- Job: carries a six-axis robot arm on a stand and houses its cable entry. 300 a year.
- Datum: turn axis at stand level, Y forward, Z up.
- Stand: eight M20 studs at (±160, ±200) and (±200, ±160); 12 mm pins at (195, ±115).
- Turn reducer: Ø260 body reaching down to z 165, Ø347 flange resting at z 210, sixteen M12 on Ø324.
- Stop block: slides between radii 176 and 218, 20 mm deep below z 210, and must be stopped with its ends at ±54.5° from +Y. It is 65 mm tall and 18° long, and the arm's table, which turns above it at z 256, keeps it down.
- Rear: socket panel 242 x 170 at y -380; lid 242 x 170 at z 195, centred at y -282.
- A 31 mm cable bundle enters from the rear and bows up the axis on 105 mm radius. Its clamp sits on the box's floor at y -232, with two M6 53 mm apart.
- Underneath: a sunk cover, Ø380 and 3 mm thick, with four M6 on Ø362.
- Earth: three M6 terminals on the box's floor.
- Turn's zero: a 6 mm gauge pin comes down through the arm's table at (-172, 80).
- Loads: 9,300 N m overturning; 70 kN from the stop block at radius 196, which is pushed at z 233.
- Indoors. Up to 600 x 800 mm on the stand.

The base stands still, so weight costs nothing and grey iron is the cheap choice. Its hollow shape suits sand casting round cores, with 3 mm left on the faces that are milled. The rear face has draft, so there it is 2 mm at the top and 6 mm at the bottom.

A 455 mm square foot, 30 mm thick, leaves 27.5 mm outside the outer studs. A round drum with walls of about 22 to 24 mm leads the load up to a 38 mm thick top. There the overturning moment pulls each M12 with 4 × 9,300 / (16 × 0.324) = 7.2 kN, and the threads are 27 mm deep.

The cable box behind has walls of 14 to 20 mm and windows for panel and lid. Its floor thins to 4 mm over the last 23 mm before the drum, where the bottom cover's recess runs under it; only the cables pass over that lip. It opens into the drum, so the bundle can bow up the middle.

The stop's groove lies in a shelf that spans ±70° at the front. That leaves about 50 mm of iron behind each end, and 18 mm under the floor. The blow presses on the end wall with 70 kN / (32 × 20 mm) = 109 MPa on average, and harder at its upper edge. For the block is pushed 33 mm above the wall's middle, which tips it with 70 kN × 33 mm = 2.3 kN m. The arm's table holds its rear down, and its front presses on the groove's floor with about 2.3 kN m / 62 mm = 37 kN. Beside the end wall that shears the floor with 37 kN / (42 × 18 mm) = 49 MPa, which common grey iron bears.

The part in FreeCAD (millimetres):

```python
"""Base."""

import math

import FreeCAD as App
import Part
from FreeCAD import Vector

PITCH = {6: 1, 12: 1.75}
TAP_DRILL = {6: 5, 12: 10.2}
LEAD_IN = 0.5  # chamfer on seats and turned edges
STOCK = 3  # on cast faces that are machined
DRAFT = 1.2
SLIP = 0.04  # comes off a spigot that slides in
DRILL_POINT = 0.3  # length of a 118 degree point, in diameters


def polar(radius, angle, centre=Vector(0, 0, 0)):
    return centre + Vector(radius * math.cos(math.radians(angle)), radius * math.sin(math.radians(angle)), 0)


def bolt_circle(d, count, start=0):
    spots = [polar(d / 2, start + 360 * k / count) for k in range(count)]
    return [(spot.x, spot.y) for spot in spots]


def grid(us, vs):
    return [(u, v) for u in us for v in vs]


def oblong(u0, u1, v0, v1, radius=0):
    """Corners (u, v, radius) of a rectangle."""
    return [(u0, v0, radius), (u1, v0, radius), (u1, v1, radius), (u0, v1, radius)]


def milled(pilot):
    """The seat for a bought unit's pilot where it is too large for the boring head: 0.1 of play in all."""
    return pilot + 0.1 - SLIP


def sector(inner, outer, half, corner, z, inset=0):
    """Part of a ring about the origin, so many degrees to either side of +Y, with rounded corners."""
    low, high = 90 - half, 90 + half
    a = math.degrees(math.asin(corner / (outer - corner)))
    b = math.degrees(math.asin(corner / (inner + corner)))
    axis = Vector(0, 0, z)
    corners = []
    for distance, angle, start, end in (
        (outer - corner, low + a, low - 90, low + a),
        (outer - corner, high - a, high - a, high + 90),
        (inner + corner, high - b, high + 90, high - b + 180),
        (inner + corner, low + b, low + b + 180, low + 270),
    ):
        centre = polar(distance, angle, axis)
        corners.append([polar(corner - inset, turn, centre) for turn in (start, (start + end) / 2, end)])
    c1, c2, c3, c4 = corners
    return Part.Wire([
        Part.Arc(*c1).toShape(),
        Part.Arc(c1[2], polar(outer - inset, 90, axis), c2[0]).toShape(),
        Part.Arc(*c2).toShape(),
        Part.LineSegment(c2[2], c3[0]).toShape(),
        Part.Arc(*c3).toShape(),
        Part.Arc(c3[2], polar(inner + inset, 90, axis), c4[0]).toShape(),
        Part.Arc(*c4).toShape(),
        Part.LineSegment(c4[2], c1[0]).toShape(),
    ])


# The crush tubes in the dog that pushes the stop block
CRUSH_D, CRUSH_RADIUS, CRUSH_ANGLE, CRUSH_TIP = 31.75, 196, 25, 30

OVERRUN = 2  # the turn is stopped so many degrees past the controller's limits
TURN_CASE_PILOT = 260
FOOT, FOOT_T, BASE_H = 455, 30, 210
BOX_W, BOX_BACK, BOX_TOP, BASE_WALL = 260, -380, 195, 14
PANEL_Z, LID_Y = 103, -282
BASE_CLAMP_Y = -232
TRUNK_D = 31


def saddle_span(d):
    """From the middle of a saddle clamp to each of its screws."""
    return d / 2 + (11 if d > 20 else 8)


ANCHOR_SPOTS = grid((-160, 160), (-200, 200)) + grid((-200, 200), (-160, 160))
PANEL_SPOTS = grid((-110, 110), (30, PANEL_Z, 176)) + grid((0,), (28, 178))
LID_SPOTS = grid((-108, 108), (LID_Y - 72, LID_Y + 72))
BASE_CLAMP_SPOTS = grid((-saddle_span(TRUNK_D), saddle_span(TRUNK_D)), (BASE_CLAMP_Y,))
EARTH_SPOTS = grid((-78,), (-251, -283, -315))  # for the supply, the lower arm and the panel
EARTH_H = 21
RECESS_D, RECESS_DEPTH = 384, 10
STOP_PLAY = 0.25
GROOVE_DEPTH = 20
SHELF_Z = 172
SLIDE, SHELF = (176, 218, 9, 5), (150, 233, 70, 10)  # inner, outer, half, corner
DOG_REACH = CRUSH_ANGLE + math.degrees(math.atan(CRUSH_TIP / (CRUSH_RADIUS - CRUSH_D / 2)))
STOP_TRAVEL = round(DOG_REACH + OVERRUN + SLIDE[2], 1)
GROOVE = (SLIDE[0] - STOP_PLAY, SLIDE[1] + STOP_PLAY, STOP_TRAVEL + SLIDE[2], SLIDE[3])
TURN_ZERO = (-172, 80)


def outline(corners, placement):
    """A wire through corners (u, v) or (u, v, radius)."""
    points = [placement.multVec(Vector(corner[0], corner[1], 0)) for corner in corners]
    spans = []
    for k, corner in enumerate(corners):
        here = points[k]
        radius = corner[2] if len(corner) > 2 else 0
        if not radius:
            spans.append([here])
            continue
        back = (points[k - 1] - here).normalize()
        ahead = (points[(k + 1) % len(points)] - here).normalize()
        half = back.getAngle(ahead) / 2
        middle = (back + ahead).normalize()
        reach = radius / math.tan(half)
        spans.append([here + back * reach, here + middle * (radius / math.sin(half) - radius), here + ahead * reach])
    edges = []
    for k, span in enumerate(spans):
        edges.append(Part.LineSegment(spans[k - 1][-1], span[0]).toShape())
        if len(span) == 3:
            edges.append(Part.Arc(*span).toShape())
    return Part.Wire(edges)


def upright(y=0):
    """The plane of x and z at that y."""
    return App.Placement(Vector(0, y, 0), App.Rotation(Vector(1, 0, 0), 90))


def prism_y(start, end, corners):
    """Extrudes an outline of (x, z) along Y."""
    return Part.Face(outline(corners, upright(start))).extrude(Vector(0, end - start, 0))


def drafted(start, end, x0, x1, y0, y1, radius):
    """A rounded block along Z that narrows toward the end."""
    inset = (end - start) * math.tan(math.radians(DRAFT))
    bottom = outline(oblong(x0, x1, y0, y1, radius), App.Placement(Vector(0, 0, start), App.Rotation()))
    top = outline(
        oblong(x0 + inset, x1 - inset, y0 + inset, y1 - inset, radius - inset),
        App.Placement(Vector(0, 0, end), App.Rotation()),
    )
    return Part.makeLoft([bottom, top], True, True)


def revolved(profile):
    """Revolves a closed profile of (r, z) about Z."""
    return Part.Face(outline(profile, upright())).revolve(Vector(0, 0, 0), Vector(0, 0, 1), 360)


def solid_of(chain):
    """Revolves an outer contour of (r, z), closed to the axis."""
    return revolved([(0, chain[0][1]), *chain, (0, chain[-1][1])])


def blind_hole(d, depth, core, deep):
    """One tapped or reamed hole, from z = 0 down."""
    return revolved([(0, 0), (d / 2, 0), (d / 2, -depth), (core / 2, -depth), (core / 2, -deep), (0, -deep - DRILL_POINT * core)])


def tapped(d, depth):
    return blind_hole(d, depth, TAP_DRILL[d], depth + 3 * PITCH[d])


def placed(cutter, points, tilt=0):
    """Copies of a cutter, tilted about X."""
    rotation = App.Rotation(Vector(1, 0, 0), tilt)
    return [cutter.transformed(App.Placement(point, rotation).toMatrix()) for point in points]


def bores(d, bottom, top, spots):
    """Plain vertical holes and counterbores."""
    return [Part.makeCylinder(d / 2, top - bottom, Vector(x, y, bottom)) for x, y in spots]


def base_form():
    foot = drafted(-STOCK, FOOT_T, -FOOT / 2, FOOT / 2, -FOOT / 2, FOOT / 2, 30)
    column = solid_of([(200, 0), (199, FOOT_T + 1), (192, FOOT_T + 8, 10), (183, 176, 8), (178, 182), (177, BASE_H + STOCK)])
    box = drafted(-STOCK, BOX_TOP + STOCK, -BOX_W / 2 - 4, BOX_W / 2 + 4, BOX_BACK - 6, -100, 8)
    shelf_top = BASE_H + STOCK
    inset = (shelf_top - SHELF_Z) * math.tan(math.radians(DRAFT))
    shelf = Part.makeLoft([sector(*SHELF, SHELF_Z), sector(*SHELF, shelf_top, inset)], True, True)
    return foot.fuse(column).fuse(box).fuse(shelf).removeSplitter()


def base_room():
    """Open at the bottom, with the windows for the panel and the lid; it runs on into the core prints."""
    inner = BOX_W / 2 - BASE_WALL
    room = solid_of([(168, -45), (170, -STOCK), (161, 172, 14), (127, 172), (127, BASE_H + STOCK), (124, BASE_H + 40)])
    for part in (
        prism_y(BOX_BACK + 20, -90, oblong(-inner, inner, BASE_WALL, 168, 8)),
        prism_y(BOX_BACK + 20, -195, oblong(-inner, inner, 100, BOX_TOP - 16, 8)),
        prism_y(BOX_BACK - 10, BOX_BACK + 25, oblong(-100, 100, PANEL_Z - 64, PANEL_Z + 64, 12)),
        drafted(150, BOX_TOP + 35, -96, 96, LID_Y - 62, LID_Y + 62, 14),
    ):
        room = room.fuse(part)
    room = room.removeSplitter()
    for x, y in EARTH_SPOTS:
        room = room.cut(Part.makeCone(11, 10, EARTH_H, Vector(x, y, 0)))
    return room


# The milled faces: the bottom, the top and the panel's face bound the whole base, the lid's face is lower
bounds = Part.makeBox(490, 247 - BOX_BACK, BASE_H, Vector(-245, BOX_BACK, 0))
lid_land = Part.makeBox(310, 220, 8, Vector(-155, -408, BOX_TOP))

seat_r = milled(TURN_CASE_PILOT) / 2
seat = solid_of([(seat_r + LEAD_IN, BASE_H), (seat_r, BASE_H - LEAD_IN), (seat_r, BASE_H - 38)])

holes = [Part.makeCylinder(RECESS_D / 2, RECESS_DEPTH), seat]
holes += placed(tapped(6, 12), [Vector(x, y, RECESS_DEPTH) for x, y in bolt_circle(362, 4, 45)], 180)
holes += bores(6, 0, BASE_WALL, BASE_CLAMP_SPOTS)
holes += bores(6, 0, EARTH_H, EARTH_SPOTS)
holes += bores(22, 0, FOOT_T, ANCHOR_SPOTS)
holes += bores(12, 0, FOOT_T, grid((195,), (-115, 115)))  # dowels
holes += bores(40, FOOT_T - 2, FOOT_T, ANCHOR_SPOTS)
holes += placed(tapped(12, 27), [Vector(x, y, BASE_H) for x, y in bolt_circle(324, 16, 11.25)])
holes += bores(6, BOX_TOP - 16, BOX_TOP, LID_SPOTS)
holes += bores(24, EARTH_H - STOCK, EARTH_H, EARTH_SPOTS)  # faced, and masked when the base is painted
holes += placed(tapped(6, 12), [Vector(x, BOX_BACK, z) for x, z in PANEL_SPOTS], 90)
# A gauge pin passes from this hole into its mate in the next link when their axis stands at zero
holes += placed(blind_hole(6, 12, 5.8, 12.5), [Vector(*TURN_ZERO, BASE_H)])
holes += bores(9, BASE_H + STOCK - 42, BASE_H + STOCK, bolt_circle(284, 4, 45))  # for pushing the reducer out

groove = Part.Face(sector(*GROOVE, BASE_H - GROOVE_DEPTH)).extrude(Vector(0, 0, GROOVE_DEPTH))

base = base_form().common(bounds).cut(lid_land)
base = base.cut(base_room())
for hole in holes:
    base = base.cut(hole)
base = base.cut(groove)

result = base.removeSplitter()
Part.show(result)
```
